The tap switch of a sealed transformer is turned by hand through the cover. This part guides the switch's upright shaft and is the outer half of its oil seal.

Datum: top of the cover, on the shaft's axis.
- Cover: steel, 6 thick, hole 30; the joint must be oil-tight for life
- Shaft: diameter 15.94, with two O-rings at 8 and 22 up, 17 across before they are squeezed; it is put in from above
- The shaft's head, diameter 23, rests on the part at 36 up
- Pinion hub, diameter 30, runs under the part at −14.3 and keeps the shaft from lifting
- Dial: lies on the part at 36 up, held by two M4 x 8 screws 18 from the axis, through 3 of sheet
- Side load: 60 N at the pinion, 55 below the datum
- Inner pressure up to 33 kPa
- Outdoors, −25 to +40 °C
- 600 a year

An oil-tight joint for life means a weld, so the boss is S235 like the cover, turned in one piece and painted after welding. Its spigot, 29.6 across, centres it in the hole of 30.

The bore is 16 and gives the shaft 0.06 of play. Its straight length runs from 14 below the datum to 33.5 above it, and these 47.5 of guide hold the shaft upright against the pinion's side load. The two end faces are also the shaft's thrust faces: its head rests on the upper one, and the pinion's hub runs 0.3 under the lower.

At the top the bore opens to 18 over a depth of 2.5. An O-ring 17 across enters that cone and is squeezed gradually instead of being cut.

The outside is 54. This puts the M4 holes in the middle of the wall, with 7 of metal toward the cone and 7 outside. They are blind, 9 deep, so no oil can reach them.

The model, in CadQuery:

```python
"""Tap boss."""

import cadquery as cq

SIDES = (-1, 1)
SPIGOT_PLAY = 0.2  # a side, where a boss is set in its hole for welding
TAP_BOSS_D, TAP_BOSS_H, TAP_SPIGOT_D, TAP_SPIGOT_L = 54, 36, 30, 14
SHAFT_D = 16
DIAL_THREAD_L = 9
DIAL_SCREW_R = 18

r, spigot, bore = TAP_BOSS_D / 2, TAP_SPIGOT_D / 2 - SPIGOT_PLAY, SHAFT_D / 2

result = (
    cq.Workplane("XZ")
    .polyline([
        (bore, -TAP_SPIGOT_L),
        (spigot, -TAP_SPIGOT_L),
        (spigot, 0),
        (r, 0),
        (r, TAP_BOSS_H),
        (bore + 1, TAP_BOSS_H),
        (bore, TAP_BOSS_H - 2.5),
    ])
    .close()
    .revolve(360, (0, 0, 0), (0, 1, 0))
    .faces(">Z")
    .workplane(origin=(0, 0, 0))
    .pushPoints([(0, s * DIAL_SCREW_R) for s in SIDES])
    .hole(2 * 2, DIAL_THREAD_L)
)
```
